This insert covers the floor of a shallow pocket in the side of a prosthetic knee's aluminium frame and gives it a dark field. The pocket is 1.6 mm deep with a flat floor.

Its outline, with x forward and z up from the centre of its lowest corner, has four corners of radius 1.7 mm, centred at (0, 0), (12.4, 7.3), (13.8, 21.7) and (−3.3, 33.2). Straight lines join them in that order. The rear edge is a hollow arc of radius 33.6 mm, centred at (−33.1, 13.2), with a straight tangent to the corner at each end, 6.5 mm long at the top and 4.9 mm at the bottom.

The opposite side of the frame has the same pocket, mirrored. The insert carries no load, but trouser cloth rubs over it, and it meets rain and sweat. It must not stand proud of the frame. With two pockets in each of 1,000 knees, we need 2,000 a year.

Nothing loads this piece, so it can be plain sheet: dark polycarbonate, 1 mm thick, bonded to the pocket's floor. In a pocket of 1.6 mm its face lies 0.6 mm below the frame, which leaves room for the adhesive and keeps the edge out of reach of cloth.

The outline is the pocket's, drawn in by 0.15 mm all round. The corners become 1.55 mm in radius and the hollow arc 33.75 mm. The gap lets the panel drop in without trimming.

Die cutting suits a flat outline with no holes: one simple blade tool makes all 2,000. Both faces are flat and alike, so the same blank, turned over, fits the mirrored pocket, and there is no left and right to stock.

The model, in build123d:

```python
"""Upper panel, lying flat: from the centre of its lowest corner x points forward and y up the knee (the brief's z); z is the thickness."""

import math
from build123d import *

TRUNNION = (1, 44)
POCKET_R = 1.7
PANEL_T = 1
PANEL_GAP = 0.15
POCKETS = {
    "upper": [(-8.9, 106.3, POCKET_R), (3.5, 113.6, POCKET_R), (4.9, 128, POCKET_R), (-12.2, 139.5, POCKET_R), (-42, 119.5, -33.6)],
    "middle": [(-17, 94.3, POCKET_R), (-0.9, 84.2, POCKET_R), (2.1, 105.3, POCKET_R)],
    "lower": [(-17.3, 86.2, POCKET_R), (-11.1, 43.3, 3), (*TRUNNION, -8.6), (-4.5, 53.5, POCKET_R), (-1.3, 76.8, POCKET_R)],
}


def belt(circles, grow=0):
    """A face whose outline runs anticlockwise round circles (u, v, r) as a belt would; r < 0 is a hollow, r = 0 a corner."""
    circles, runs, edges = [(u, v, r + grow) for u, v, r in circles], [], []
    for (u0, v0, r0), (u1, v1, r1) in zip(circles, circles[1:] + circles[:1]):
        out = math.atan2(v1 - v0, u1 - u0) - math.acos((r0 - r1) / math.hypot(u1 - u0, v1 - v0))
        normal = Vector(math.cos(out), math.sin(out))
        runs.append((Vector(u0, v0) + normal * r0, Vector(u1, v1) + normal * r1))
    for (a, b), (c, _), (_, _, r) in zip(runs, runs[1:] + runs[:1], circles[1:] + circles[:1]):
        edges.append(Edge.make_line(a, b))
        if r:
            edges.append(Edge.make_tangent_arc(b, b - a, c))
    return Face(Wire(edges))


def panel_outline(name):
    x, z, _ = POCKETS[name][0]
    return belt([(u - x, v - z, r) for u, v, r in POCKETS[name]], -PANEL_GAP)


with BuildPart() as panel:
    extrude(panel_outline("upper"), PANEL_T)

result = panel.part
```
